The middle of a servo's three-part case carries motor, sensor and gears. X from the case's middle, Z from the base, mm.
- Outline 40.8×20.1; splash-tight covers at Z 10 and 27; 2 mm screws through (±18.2, ±7.85).
- Output, X −10.2: bearing 11×3, top Z 24.2, 165 N; potentiometer face Z 13, bush 7, 1.7 screws (−5.4, ±4.8); a 6.2 drive key turns between bearing and potentiometer.
- Stop the output's lug (2.4 wide, radius 7, above Z 24.7) 95° each side of −X at 1.8 N·m.
- Motor, X 10.15: can 15.4, face Z 22.1, boss 5, M1.6 screws Y ±5; pinion 3.5, top Z 25.5.
- Pin bushes 4.4, flanged: X 1 at Z 24.2; X 10.15 at Z 27.8.
- A 16 wheel on X 1, underside Z 24.6, drops in past the pinion before the upper bush is fitted; the next wheel, 15.4 with its underside at Z 26, covers that bush with a 7.6 hollow.
- Board top Z 3.8, 1.7 screws (−1, ±6.2).
- 100,000 yearly.

All the gear centres depend on this piece, so I put every lower seat in one moulding of glass-filled nylon. A 2.1 mm deck separates the motor from the gears. The bearing's seat has twelve flutes; the ribs between them crush by 0.08 mm on the diameter, which forgives moulding scatter.

The motor's boss fits a 5.05 mm seat, and the cradle stays about 0.1 mm clear of the can, so only the boss places the motor. The upper bush stands on a 6.6 mm tower that fits inside the hollow wheel. Its side is cut away for the 16 mm wheel to drop past and reach the pinion. That leaves the bush held round about two thirds of its circumference.

Two 3 mm thick stops rise from the deck, each square to the lug's flank. Four legs and two screw posts reach down to the board. Spigots at both seams locate the covers, with a gasket groove round each. Walls are drafted 0.5°, and the seats open straight up or down.

The model, in build123d:

```python
"""Middle case."""

import math
from build123d import *

LENGTH, WIDTH = 40.8, 20.1  # at the lower seam, where the case is largest
CORNER_R, EDGE_R = 1.3, 0.5
DRAFT = 0.5
LOWER_SEAM = 10
UPPER_SEAM = 27
SEAM_BREAK = 0.1
SCREW_X = 18.2
SCREW_Y = 7.85
SCREW_HOLE = 2.2
SPIGOT_L, SPIGOT_W, SPIGOT_CUT, SPIGOT_R, SPIGOT_T, SPIGOT_PLAY = 38.1, 17.5, 5.05, 3, 0.85, 0.1
LOWER_SPIGOT_H, UPPER_SPIGOT_H, SPIGOT_GAP = 1.2, 0.9, 5  # the upper one is broken beside wheel 1
SEAL_GROOVE_W = 0.75
SEAL_GROOVE_H = 0.6
WALL = 1.3
LEAD_IN = 0.3
PILOT_PLAY = 0.05
CRUSH = 0.08
OUTPUT_X = -10.2
LAST_CENTRES, FIRST_CENTRES = 11.2, 9.15
MIDDLE_X = OUTPUT_X + LAST_CENTRES
MOTOR_X = MIDDLE_X + FIRST_CENTRES
STOP_ANGLE = 95
MESH_1 = (0.3, 9, 52, FIRST_CENTRES)
MESH_2 = (0.3, 11, 50, FIRST_CENTRES)
PRESSURE_ANGLE, SHIFT = 20, 0.4  # the pinions are shifted out, and each wheel in as far as its centres ask
FLOOR, DECK_T, GEAR_ROOM = 24.2, 2.1, 0.25
MOTOR_Z = FLOOR - DECK_T
TOWER_D, TOWER_TOP, PINION_HOLE = 6.6, 27.8, 4  # the tower is open toward wheel 1, which drops straight past it
CRADLE_T, CRADLE_FOOT, CRADLE_END = 1.3, 13, 2.6
STOP_T, STOP_INNER = 3, 5.6  # the lower bearing passes between the stops
BUSH_D = 4.4
BUSH_GRIP = 0.04
LOWER_BEARING = (5, 11, 6.9)
BEARING_W = 3
LOWER_BEARING_Z = FLOOR - BEARING_W
SEAT_WALL, RING_LAND, RING_RELIEF_H = 1.1, 0.9, 0.15
SEAT_RIBS, FLUTE_W, FLUTE_DEPTH = 12, 1.4, 0.08
LUG_W = 2.4
MOTOR_D = 15.4
MOTOR_BOSS_D = 5
MOTOR_BOSS_H = 1
MOTOR_SCREW_Y = 5
MOTOR_SCREW_HOLE = 1.8
POT_Z = 13
POT_BUSH_D = 7
POT_BUSH_H = 1
POT_SCREW_OFFSET = 4.8
SMALL_PILOT_D = 1.35
SMALL_PILOT_DEPTH = 5.8
SMALL_BOSS_D = 3.4
BOARD_Z = 3
BOARD_T = 0.8
BOARD_SCREW_X = -1
BOARD_SCREW_Y = 6.2
LEG_W = 2
LEG_T = 1.1
BASE = (Align.CENTER, Align.CENTER, Align.MIN)
HANG = (Align.CENTER, Align.CENTER, Align.MAX)
UP, DOWN = (0, 0, 1), (0, 0, -1)
FLIP = Rot(180, 0, 0)
CORNERS = [(sx * SCREW_X, sy * SCREW_Y) for sx in (-1, 1) for sy in (-1, 1)]
MOTOR_SCREWS = [(MOTOR_X, side * MOTOR_SCREW_Y) for side in (-1, 1)]
POT_SCREWS = [(OUTPUT_X + POT_SCREW_OFFSET, side * POT_SCREW_OFFSET) for side in (-1, 1)]
BOARD_SCREWS = [(BOARD_SCREW_X, side * BOARD_SCREW_Y) for side in (-1, 1)]


def level(z):
    return Plane.XY.offset(z)


def lean(height, draft=DRAFT):
    """How far a drafted wall moves over that height."""
    return abs(height) * math.tan(math.radians(draft))


def drafted(outline, height, angle=DRAFT):
    """A level outline extruded up (or down, if height is negative), its walls leaning in by the angle."""
    way = UP if height > 0 else DOWN
    with BuildPart() as prism:
        extrude(outline, abs(height), dir=way)
        walls = [face for face in prism.faces() if face.bounding_box().size.Z > abs(height) / 2]
        draft(walls, Plane(outline.face().center(), z_dir=way), angle)
    return prism.part


def case_outline(z):
    """The outside of the case at height z."""
    less = lean(z - LOWER_SEAM)
    with BuildSketch(level(z)) as outline:
        RectangleRounded(LENGTH - 2 * less, WIDTH - 2 * less, CORNER_R - less)
    return outline.sketch


def spigot_outline(z, grow=0):
    """The eight-sided line that spigots, seals and rooms follow inside the four screws."""
    with BuildSketch(level(z)) as outline:
        Rectangle(SPIGOT_L + 2 * grow, SPIGOT_W + 2 * grow)
        chamfer(outline.vertices(), SPIGOT_CUT + (2 - math.sqrt(2)) * grow)
        fillet(outline.vertices(), SPIGOT_R + grow)
    return outline.sketch


def corner_places(grow):
    """The middles of that line's four slanted sides, each with its X along the side."""
    inward = SPIGOT_CUT / 2 - grow / math.sqrt(2)
    return [Location((sx * (SPIGOT_L / 2 - inward), sy * (SPIGOT_W / 2 - inward)), -45 * sx * sy) for sx in (-1, 1) for sy in (-1, 1)]


def involute(angle):
    return math.tan(angle) - angle


def tip_d(module, teeth, shift):
    return module * (teeth + 2 + 2 * shift)


def wheel_of(mesh):
    module, pinion_teeth, teeth, centres = mesh
    pressure, half_sum = math.radians(PRESSURE_ANGLE), (pinion_teeth + teeth) / 2
    working = math.acos(module * half_sum * math.cos(pressure) / centres)
    return module, teeth, round((involute(working) - involute(pressure)) * half_sum / math.tan(pressure) - SHIFT, 3)


def turned(*points):
    """The half section (radius, height) of a round piece."""
    with BuildSketch(Plane.XZ) as half:
        with BuildLine():
            Polyline(*points, close=True)
        make_face()
    return half.sketch


def seat(d, depth, lead=LEAD_IN):
    """The room of a round seat with its lead-in, from Z = 0 upward."""
    with BuildPart() as room:
        revolve(turned((0, 0), (d / 2 + lead / 2, 0), (d / 2, lead), (d / 2, depth), (0, depth)), Axis.Z)
    return room.part


def bearing_seat(bearing):
    """The room of a bearing, from Z = 0 upward: flutes leave crush ribs round it, and the shoulder touches its outer ring only."""
    outside = bearing[1]
    with BuildPart() as room:
        add(seat(outside - CRUSH, BEARING_W, 2 * LEAD_IN))
        with PolarLocations(outside / 2 + FLUTE_DEPTH, SEAT_RIBS):
            Box(RING_LAND, FLUTE_W, BEARING_W, align=(Align.MAX, Align.CENTER, Align.MIN))
        Cylinder(outside / 2 - RING_LAND, BEARING_W + RING_RELIEF_H, align=BASE)
    return room.part


def case_room():
    """The room under the gear deck, round the motor's cradle and the bosses of bearing and potentiometer."""
    mouth = LOWER_SEAM - LOWER_SPIGOT_H
    with BuildPart() as room:
        add(drafted(spigot_outline(mouth, -SPIGOT_T), MOTOR_Z - mouth))
        fillet(room.edges().group_by(Axis.Z)[-1], EDGE_R)
        inner, height = MOTOR_D / 2 + SPIGOT_PLAY, MOTOR_Z - CRADLE_FOOT
        with BuildPart(mode=Mode.SUBTRACT), Locations((MOTOR_X, 0, CRADLE_FOOT)):
            Cone(inner + CRADLE_T, inner + CRADLE_T + lean(height), height, align=BASE)
            Cone(inner + lean(height), inner, height, align=BASE, mode=Mode.SUBTRACT)
            with Locations((-CRADLE_END, 0, 0)):
                Wedge(WIDTH, height, 2 * WIDTH, lean(height), 0, WIDTH, 2 * WIDTH, rotation=(90, 0, 0), align=(Align.MIN, Align.MIN, Align.CENTER), mode=Mode.SUBTRACT)
        with Locations((OUTPUT_X, 0, MOTOR_Z)):
            Cylinder(LOWER_BEARING[1] / 2 + SEAT_WALL, MOTOR_Z - LOWER_BEARING_Z + WALL, align=HANG, mode=Mode.SUBTRACT)
        with BuildSketch(level(POT_Z)) as boss:
            with Locations((OUTPUT_X, 0)):
                Circle(POT_BUSH_D / 2 + SEAT_WALL)
            for x, y in POT_SCREWS:
                SlotCenterPoint(((OUTPUT_X + x) / 2, y / 2), (x, y), SMALL_BOSS_D)
        add(drafted(boss.sketch, MOTOR_Z - POT_Z, -DRAFT), mode=Mode.SUBTRACT)
    return room.part


def gear_well():
    """The room over the gear deck, round the stops and the tower."""
    depth = UPPER_SEAM + UPPER_SPIGOT_H - FLOOR
    with BuildPart() as well:
        add(drafted(spigot_outline(FLOOR, -SPIGOT_T), depth, -DRAFT))
        # stops for the output gear's lug, each square to the lug's flank
        with BuildSketch(level(FLOOR)):
            for side in (-1, 1):
                with Locations(Location((OUTPUT_X, 0), 180 + side * STOP_ANGLE)), Locations(((STOP_INNER + WIDTH) / 2, side * (LUG_W + STOP_T) / 2)):
                    RectangleRounded(WIDTH - STOP_INNER, STOP_T, LEAD_IN)
        extrude(amount=depth, taper=DRAFT, mode=Mode.SUBTRACT)
        # room for wheel 2; the tower of its pin; room for wheel 1, which opens the tower's side
        sweep_1, sweep_2 = (tip_d(*wheel_of(mesh)) / 2 + GEAR_ROOM for mesh in (MESH_1, MESH_2))
        with Locations((MOTOR_X, 0, FLOOR)):
            Cone(sweep_2, sweep_2 + lean(depth), depth, align=BASE)
            Cone(TOWER_D / 2, TOWER_D / 2 - lean(depth), TOWER_TOP - FLOOR, align=BASE, mode=Mode.SUBTRACT)
        with Locations((MIDDLE_X, 0, FLOOR)):
            Cone(sweep_1, sweep_1 + lean(depth), depth, align=BASE)
    return well.part


def board_supports():
    """Four ribs in the corners that run on as legs, and two posts for the board's screws."""
    foot, mouth = BOARD_Z + BOARD_T, LOWER_SEAM - LOWER_SPIGOT_H
    with BuildPart() as supports:
        with BuildSketch(level(MOTOR_Z)), Locations(*corner_places(-LEG_T / 2)):
            Rectangle(LEG_W + 2 * lean(MOTOR_Z - foot), LEG_T)
        extrude(amount=foot - MOTOR_Z, taper=DRAFT)
        with Locations(*[(x, y, foot) for x, y in BOARD_SCREWS]):
            Cone(SMALL_BOSS_D / 2, SMALL_BOSS_D / 2 + lean(MOTOR_Z - foot), MOTOR_Z - foot, align=BASE)
        # webs from the posts to the walls
        with BuildSketch(level(MOTOR_Z)), Locations(*[(x, y + math.copysign(SMALL_BOSS_D / 3, y)) for x, y in BOARD_SCREWS]):
            Rectangle(SMALL_BOSS_D, 2 * SMALL_BOSS_D / 3)
        extrude(amount=mouth - MOTOR_Z, taper=DRAFT)
    return supports.part


with BuildPart() as case:
    add(drafted(case_outline(LOWER_SEAM), UPPER_SEAM - LOWER_SEAM))
    chamfer(case.edges().group_by(Axis.Z)[-1], SEAM_BREAK)
    extrude(spigot_outline(LOWER_SEAM), LOWER_SPIGOT_H, dir=DOWN)
    extrude(spigot_outline(UPPER_SEAM), UPPER_SPIGOT_H, dir=UP)
    chamfer(case.edges().group_by(Axis.Z)[0] + case.edges().group_by(Axis.Z)[-1], LEAD_IN, LEAD_IN / 3)
    for z in (LOWER_SEAM, UPPER_SEAM - SEAL_GROOVE_H):
        extrude(spigot_outline(z, SEAL_GROOVE_W) - spigot_outline(z), SEAL_GROOVE_H, dir=UP, mode=Mode.SUBTRACT)
    add(gear_well(), mode=Mode.SUBTRACT)
    with Locations((MIDDLE_X, 0, UPPER_SEAM - SEAM_BREAK)):
        Box(SPIGOT_GAP, SPIGOT_W + SEAL_GROOVE_W, 2 * UPPER_SPIGOT_H, align=BASE, mode=Mode.SUBTRACT)
    add(case_room(), mode=Mode.SUBTRACT)
    add(board_supports())
    # seats from above
    with Locations(Pos(OUTPUT_X, 0, FLOOR) * FLIP):
        add(bearing_seat(LOWER_BEARING), mode=Mode.SUBTRACT)
    for x, top, foot in ((MIDDLE_X, FLOOR, MOTOR_Z), (MOTOR_X, TOWER_TOP, FLOOR)):
        with Locations(Pos(x, 0, top) * FLIP):
            add(seat(BUSH_D - BUSH_GRIP, top - foot), mode=Mode.SUBTRACT)
    # seats from below, and the ways of the motor's pinion and the drive key
    with Locations((MOTOR_X, 0, MOTOR_Z)):
        add(seat(MOTOR_BOSS_D + PILOT_PLAY, MOTOR_BOSS_H + 0.1), mode=Mode.SUBTRACT)
        Cylinder(PINION_HOLE / 2, DECK_T, align=BASE, mode=Mode.SUBTRACT)
    with Locations((OUTPUT_X, 0, POT_Z)):
        add(seat(POT_BUSH_D + PILOT_PLAY, POT_BUSH_H + 0.1), mode=Mode.SUBTRACT)
        height = LOWER_BEARING_Z - POT_Z
        Cone(POT_BUSH_D / 2, POT_BUSH_D / 2 - lean(height), height, align=BASE, mode=Mode.SUBTRACT)
    # screw holes
    with Locations(*[(x, y, POT_Z) for x, y in POT_SCREWS], *[(x, y, BOARD_Z + BOARD_T) for x, y in BOARD_SCREWS]):
        add(seat(SMALL_PILOT_D, SMALL_PILOT_DEPTH), mode=Mode.SUBTRACT)
    with Locations(*[(x, y, MOTOR_Z) for x, y in MOTOR_SCREWS]):
        Cylinder(MOTOR_SCREW_HOLE / 2, DECK_T, align=BASE, mode=Mode.SUBTRACT)
    with Locations(*[(x, y, LOWER_SEAM) for x, y in CORNERS]):
        height = UPPER_SEAM - LOWER_SEAM
        Cone(SCREW_HOLE / 2 + lean(height), SCREW_HOLE / 2, height, align=BASE, mode=Mode.SUBTRACT)

result = case.part
```
